Four wires, a 3 mm bundle, pass through the hollow motor shaft of a small robot joint. They need a smooth guide that turns with the slow output and takes the output's angle to an encoder at the rear. Datum: the output's front face; distances run rearward.

- Held by a press-fit hub, bore 7.97 mm, from 0.5 to 10.5 mm.
- The motor shaft, bore 9 mm, spins round it at up to 3,950 rpm.
- A lip seal for 8 mm spins with the shaft, at 39.6 to 43.6 mm. The piece goes in from the front, through this seal.
- A ball bearing, bore 8, at 94.9 to 98.4 mm; the encoder's ring follows, to 101.9 mm.
- Free room ends at 103.7 mm.
- A rubber boot covers the front 3.5 mm, which stand before the datum. Its inner bead, 1.1 wide and 0.4 high, lies 1.5 mm from the mouth.
- 2,400 a year.

One diameter serves hub, seal, bearing and encoder ring, so the outside is a plain Ø8 h5 over the whole length. I start from drawn 304 tube, turn the ends, grind the outside to Ø7.95, hard chrome it and grind the chrome to Ø8 h5, which leaves a 1.25 mm wall. Chrome laid on a finished outside would overrun h5, which allows only 0.006 mm. The tube needs it because the seal's lip rubs at π × 8 mm × 3,950 / 60 = 1.65 m/s.

The 5.5 mm bore gives the 3 mm bundle room to twist. Outside, 0.5 mm remains to the spinning shaft. The length is 106.7 mm: 3.5 mm for the boot in front, and 1.3 mm past the encoder's ring.

The rear end is a 25° cone that leaves 0.5 mm of wall at the tip. It spreads the seal's lip on the way in, where a square edge could cut it. In front, a groove 1.1 mm wide and 0.4 mm deep holds the boot's bead. Both mouths are rounded inside, so that they do not chafe the wires.

The part in build123d (millimetres):

```python
"""Wire tube 14. Its z runs rearward from the front mouth, 3.5 mm before the output's front face."""

import math
from dataclasses import dataclass
from functools import cache
from build123d import *

RATIO, EFFICIENCY = 100, 0.7
WASHER = {3: (6, 0.5), 4: (8, 0.8), 5: (9, 1), 6: (11, 1.6)}  # captive under the hexagon heads, bridges the keyhole's slot: across, thick
LEAD_IN = 0.4
LIP = 1  # a keyhole flange stands so far out of its port


@dataclass(frozen=True)
class Coupling:
    """A port's recess and the keyhole flange in it. Origin on the port's face, z out of the port, x to the locating screw."""
    d: float
    spigot: float
    depth: float
    pcd: float
    places: int  # round the circle; the two on the x axis have no screw
    screw: tuple
    eye: float  # lets the screw's head through
    neck: float  # behind the flange, clear of the spanner's jaws
    gap: float  # from the port's face to the far side of the spanner gap
    band: float  # thickness of band and sliding ring
    rib: float

    @property
    def angles(self):
        return [360 * k / self.places for k in range(self.places) if 2 * k % self.places]

    @property
    def engaged(self):
        return self.screw[1] - self.depth - LIP - WASHER[self.screw[0]][1]

    @property
    def lip(self):  # radius of the flange's rim, on which the sliding ring sits
        return self.d / 2 - 2 * self.band


COUPLING_70 = Coupling(d=70, spigot=65, depth=6, pcd=56, places=12, screw=(3, 12), eye=6.8, neck=40, gap=5, band=1, rib=3)
HUB_LIFT = 0.3  # of the brake hub's flange over the bearing plate
WAVE_WASHER = (0.7, 0.35)  # before the front bearing: working height, strip
WINDING_GAP = 1.2  # under the bearing plate
PLATE_LIP = 1.2  # before the rear bearing
RETAINER_ROOM = 1.6
REGISTER = (0.2, 5, 0.012)  # of the bearing plate: under the housing's cavity by, long, tight by; it goes into the warm housing
READ_GAP = 0.5
OUTPUT_RING = 3
STEADY_FLANGE = 0.8  # of the wire tube's bearing
BEARING_BOSS = 1  # the output bearing's seat for the flexspline
TUBE_HUB = (1.5, 10, 0.03)  # of the hub that holds the tube: wall, long, tight on the tube by
TUBE_NOSE = 3.5  # the wire tube stands so far out of the coupling's face
TUBE_GROOVE = (1.5, 1.1, 0.4)  # in that nose, for the boot's bead: from the end, wide, deep
SEAL_CONE, TUBE_LAND = 25, 0.5  # the tube's rear end spreads its seal's lip: angle, wall left at the tip
SLANT = 13  # of the rear rim
SWELL = 0.7  # of the barrel behind the crease
RIM_LIP = (0.5, 3)  # round the rear rim: proud of the barrel by, wide


@dataclass(frozen=True)
class Core:
    """Shaft ends, brake, encoders and board, which two sizes of joint share. Heights count from the bearing plate."""
    name: str
    tube: tuple  # across, wall
    tube_flange: tuple  # across, screw circle, screws
    tube_screw: tuple
    bore: float
    steady: tuple  # the tube's flanged bearing: number, outside, wide, flange, width of its bridge
    tube_seal: tuple  # outside, wide
    tail: float  # both ends of the motor shaft
    flat: float  # from the axis to the flats that drive wave generator and brake
    bearing: tuple  # number, bore, outside, wide, inner ring's outside
    washer: tuple  # the front bearing's wave washer: waves, free height
    retainer: tuple  # across, screw circle, screws
    seal: tuple  # outside, wide
    circlip: tuple  # DIN 471: thick, groove, lug, back
    collar: float  # of the shaft beyond a circlip
    star: tuple  # tip radius, root radius, thick, radius of the flanks
    clutch: tuple  # across its two friction faces, across the hub's sleeve, thickness of the hub's flange and of the washer
    spring: tuple  # nested wave spring, right over the friction faces: outside, bore, strip, waves, working height
    headroom: float  # of the solenoid block over the star
    pin: tuple  # radius at which it stands, across, stroke, across its armature
    solenoid: tuple  # across, long, its pocket
    pull: tuple  # N: of its spring with the pin dropped and drawn in; of the warm coil on the dropped pin, at 44 V
    block: tuple  # outer end, wide, high, length of the pin's guide
    block_screw: tuple
    dowel: tuple  # two spring pins take the brake's blow from block to plate: across, long, from the block's middle
    screw: tuple  # of read head, bridge and heat sink
    ears: float  # under that screw's head
    ring: tuple  # encoder rings: across; from the spring's seat on the motor ring to the circlip's; its pilot in the spring
    standoff: tuple  # thread, long, stud, radius
    standoffs: tuple
    board: float
    grommet: tuple  # hole, flange
    pads: tuple  # for the motor's leads in the board: radius, pitch, hole
    wire_notch: float  # wide
    lead_notch: float  # wide
    plate_screws: tuple  # unevenly spaced, so that the plate goes on one way only
    posts: tuple
    brake_at: float
    head_at: float
    leads_at: float

    @property
    def star_seat(self):
        return HUB_LIFT + self.clutch[2]

    @property
    def star_top(self):
        return self.star_seat + self.star[2]

    @property
    def spring_seat(self):
        return self.star_top + self.clutch[3]

    @property
    def ring_seat(self):
        return self.spring_seat + self.spring[4]

    @property
    def clip_seat(self):
        return self.ring_seat + self.ring[1]

    @property
    def shaft_end(self):
        return round(self.clip_seat + self.circlip[0] + self.collar, 1)

    @property
    def tongue(self):  # the read head's, and the bridge beside it
        return self.shaft_end + READ_GAP

    @property
    def tongue_top(self):
        return self.tongue + self.steady[2]

    @property
    def bridge_top(self):
        return self.tongue_top - STEADY_FLANGE

    @property
    def output_ring(self):
        return self.tongue_top + READ_GAP

    @property
    def nose(self):  # of the shaft, before the wave generator
        return self.circlip[0] + 0.1 + self.collar + LEAD_IN

    @property
    def tube_hub(self):
        return self.tube[0] + 2 * TUBE_HUB[0]

    @property
    def tube_tip(self):  # beyond the output encoder's ring, in whose chamfer the cone begins
        return round((self.tube[1] - TUBE_LAND) / slope(SEAL_CONE) - 0.3, 1)

    @property
    def star_room(self):
        return round(self.star_top + self.headroom, 1)

    @property
    def foot(self):
        return self.star[0] + 1

    @property
    def block_holes(self):
        return [((self.foot + self.block[0]) / 2, side * (self.block[1] / 2 - 3.5)) for side in (1, -1)]

    @property
    def dowel_holes(self):
        return [((self.foot + self.block[0]) / 2, side * self.dowel[2]) for side in (1, -1)]

    @property
    def head_holes(self):
        return [((self.foot + self.block[0]) / 2, side * 6.5) for side in (1, -1)]

    @property
    def bridge_holes(self):
        return [((self.foot + self.block[0]) / 2, side * (self.steady[4] / 2 - 3.5)) for side in (1, -1)]


SMALL = Core("small", tube=(8, 1.25), tube_flange=(24, 17.5, 6), tube_screw=(2, 6), bore=9, steady=("MF128", 12, 3.5, 13.6, 16), tube_seal=(22, 4),
             tail=12, flat=5.5, collar=0.9, bearing=(6802, 15, 24, 5, 17.9), washer=(3, 1.6), retainer=(37, 30, 3), seal=(21, 3), circlip=(1, 11.5, 3.3, 1.8),
             star=(21, 13.5, 1.2, 13), clutch=(25, 20.5, 1, 0.76), spring=(25, 21, 0.3, 3, 1.6), headroom=0.5, pin=(20, 3, 1.8, 5),
             solenoid=(10, 8, 10.1), pull=(0.3, 0.45, 0.7), block=(29, 24, 11.5, 3), block_screw=(2.5, 16), dowel=(2, 8, 4.5),
             screw=(2.5, 12), ears=8.5, ring=(25, 0.6, 1),
             standoff=(2.5, 17, 4, 27.3), standoffs=(30, 150, 270), board=62, grommet=(10, 14), pads=(26, 4.6, 1.1), wire_notch=16, lead_notch=11,
             plate_screws=(45, 135, 211, 285), posts=(60, 180, 300), brake_at=105, head_at=211, leads_at=248)


@dataclass(frozen=True)
class Gear:
    """Strain wave cup set, 70% efficient."""
    d: float
    wide: float
    pcd: float
    screws: int
    screw: tuple
    cup: float  # from the flexspline's boss to the circular spline's back
    pitch_d: float
    boss: tuple  # across, bore, screw circle, screws, thick
    boss_screw: tuple
    series: str
    limits: tuple  # N m: nominal, on average, for starts and stops, for a moment
    grams: tuple


@dataclass(frozen=True)
class Motor:
    """Frameless 48 V motor."""
    d: float
    stack: float
    winding: float  # beyond each end of the stack
    gap_d: float
    bore: float
    rim: float
    slots: int
    torque: float
    amps: float
    rpm: float
    grams: tuple


@dataclass(frozen=True)
class Joint:
    """A module. Origin where the port's axis crosses the joint's; z to the cap, x to the port."""
    size: int
    coupling: Coupling  # of its port
    output: Coupling
    core: Core
    gear: Gear
    motor: Motor
    port: float  # to the port's face
    out: float  # to the face of the port that the output goes into
    nose: float  # to the housing's front edge
    rim: float
    top: float
    cavity: float
    blend: float
    ring: tuple  # front ring: wide, spigot, O-ring's cord
    bearing: tuple  # crossed rollers: outside, wide, screw circle, screws, kN
    rollers: tuple  # pitch circle, across
    ring_screw: tuple
    seal: tuple  # of the output: shaft, outside, wide
    hub: tuple  # output flange: screw circle, screws, pilot
    hub_screw: tuple
    web: float
    overlap: float  # of the bearing plate's skirt over the stator
    plate_pcd: float
    plate_screw: tuple
    post: tuple  # thread, long, stud, radius
    cap_wall: float
    torque: tuple  # rated and peak: the drive's current limits, within the gear's limits on average and for starts and stops
    bundle: float  # across the four wires in the tube
    spring: tuple  # of the brake: turns, free height, N at its working height
    # Slip torque of the star between dry bronze (friction 0.2), measured on each module. With the spring 20% weak and a friction of 0.15
    # it still holds the rated load at full reach; with the spring 15% strong and a friction of 0.3 the gear still bears the stop.
    brake: float

    @property
    def rated_amps(self):
        return round(self.motor.amps * self.torque[0] / (RATIO * EFFICIENCY * self.motor.torque), 1)

    @property
    def r(self):
        return self.coupling.d / 2

    @property
    def rim_r(self):
        return self.r + SWELL + RIM_LIP[0]

    @property
    def ring_face(self):
        return -self.nose - self.ring[0]

    @property
    def bearing_face(self):
        return -self.nose + self.ring[1]

    @property
    def bearing_seat(self):
        return self.bearing_face + self.bearing[1]

    @property
    def web_front(self):
        return self.bearing_seat + BEARING_BOSS + self.gear.cup

    @property
    def web_back(self):
        return self.web_front + self.web

    @property
    def stator_seat(self):
        return self.web_back + 1 + self.motor.winding

    @property
    def stator_end(self):
        return self.stator_seat + self.motor.stack

    @property
    def plate_seat(self):
        return self.stator_end - self.overlap

    @property
    def register(self):
        return self.cavity - REGISTER[0]

    @property
    def plate_under(self):
        return self.stator_end + self.motor.winding + WINDING_GAP

    @property
    def front_bearing(self):  # floats on its wave washer
        return self.web_back - self.core.bearing[3] + WAVE_WASHER[0]

    @property
    def rear_bearing(self):  # is clamped, and takes the wave generator's thrust both ways
        return self.plate_under + PLATE_LIP

    @property
    def retainer_seat(self):
        return self.rear_bearing + self.core.bearing[3]

    @property
    def plate_top(self):
        return self.retainer_seat + RETAINER_ROOM

    @property
    def plate_sunk(self):  # the small plates' screws lie under the brake and the read head
        return self.plate_screw[0] + 0.2 if self.core is SMALL else 0

    @property
    def plate_engaged(self):
        return self.plate_screw[1] - (self.plate_top - self.plate_sunk - self.plate_seat)

    @property
    def ring_sunk(self):
        return self.ring_screw[0] + 0.2

    @property
    def ring_engaged(self):
        return self.ring_screw[1] - (self.bearing_seat - self.ring_face - self.ring_sunk)

    @property
    def flange_face(self):
        return -self.out - self.output.depth

    @property
    def hub_engaged(self):
        return 1.5 * self.hub_screw[0]

    @property
    def hub_sunk(self):
        return self.bearing_face - self.flange_face - self.hub_screw[1] + self.hub_engaged

    @property
    def boss_sunk(self):  # of the flexspline's screws in the output bearing
        return self.bearing[1] + BEARING_BOSS + self.gear.boss[4] - self.gear.boss_screw[1]

    @property
    def winding_r(self):
        return (self.motor.d / 2 - self.motor.rim + self.motor.gap_d / 2 + 1.3) / 2

    @property
    def board_z(self):
        return self.plate_top + self.core.standoff[1]

    @property
    def post_top(self):
        return self.plate_top + self.post[1]

    @property
    def tube_length(self):
        return self.plate_top + self.core.output_ring + OUTPUT_RING + self.core.tube_tip - self.flange_face + TUBE_NOSE

    @property
    def channel(self):  # floor of the wire channel in the port
        return self.motor.d / 2 + 3

    @property
    def port_plane(self):
        return Plane((self.port, 0, 0), x_dir=(0, 0, 1), z_dir=(1, 0, 0))

    def rim_plane(self, rise=0.0):
        return Plane(Pos(0, 0, self.rim + rise) * Rot(0, -SLANT, 0))


JOINT_14 = Joint(
    14, COUPLING_70, COUPLING_70, SMALL,
    Gear(d=50, wide=6, pcd=44, screws=6, screw=(3, 12), cup=24.5, pitch_d=35.6, boss=(23, 11, 17, 6, 4.5), boss_screw=(4, 8),
         series="high-torque", limits=(10, 14, 36, 70), grams=(45, 18, 27)),
    Motor(d=50, stack=8, winding=4, gap_d=35, bore=26, rim=1.6, slots=18, torque=0.25, amps=3.4, rpm=5000, grams=(40, 43, 33)),
    port=49, out=53.5, nose=44.5, rim=30, top=60, cavity=65, blend=5, ring=(4, 3, 1), bearing=(64, 9, 57, 8, 5.8), rollers=(44.5, 4), ring_screw=(3, 20),
    seal=(40, 47, 4), hub=(33, 8, 25), hub_screw=(3, 16), web=8.5, overlap=1, plate_pcd=57, plate_screw=(3, 16), post=(3, 25, 6, 28.5), cap_wall=2,
    torque=(14, 36), bundle=3, spring=(2, 3.4, 80), brake=0.37)


class Round(float):
    """A corner's radius in a section, where a plain number is a chamfer."""


def slope(degrees):
    return math.tan(math.radians(degrees))


def section(*corners):
    """Half section of a round piece, from corners (r, z), (r, z, chamfer) or (r, z, Round(radius))."""
    points, rounds = [], []
    for k, (r, z, *edge) in enumerate(corners):
        here = Vector(r, z)
        if edge and not isinstance(edge[0], Round):
            points += [here + (Vector(*corners[n % len(corners)][:2]) - here).normalized() * edge[0] for n in (k - 1, k + 1)]
        else:
            points.append(here)
            rounds += [(here, radius) for radius in edge]
    with BuildSketch(Plane.XZ) as half:
        with BuildLine():
            Polyline(*points, close=True)
        make_face()
        for corner, radius in rounds:
            fillet(half.vertices().sort_by_distance(corner)[0], radius)
    return half.sketch


def wire_tube_section(j, stock=0.0):
    """With stock, as before its outside is ground."""
    r, long, (start, wide, deep) = j.core.tube[0] / 2, j.tube_length, TUBE_GROOVE
    bore, skin = r - j.core.tube[1], r + stock
    cone = (skin - bore - TUBE_LAND) / slope(SEAL_CONE)
    return section((bore, 0, Round(0.5)), (skin, 0, 0.3 + stock), (skin, start), (r - deep, start), (r - deep, start + wide), (skin, start + wide),
                   (skin, long - cone), (bore + TUBE_LAND, long), (bore, long, Round(0.3)))


@cache
def make_wire_tube(j):
    with BuildPart() as tube:
        revolve(wire_tube_section(j), Axis.Z)
    return tube.part


result = make_wire_tube(JOINT_14)
```
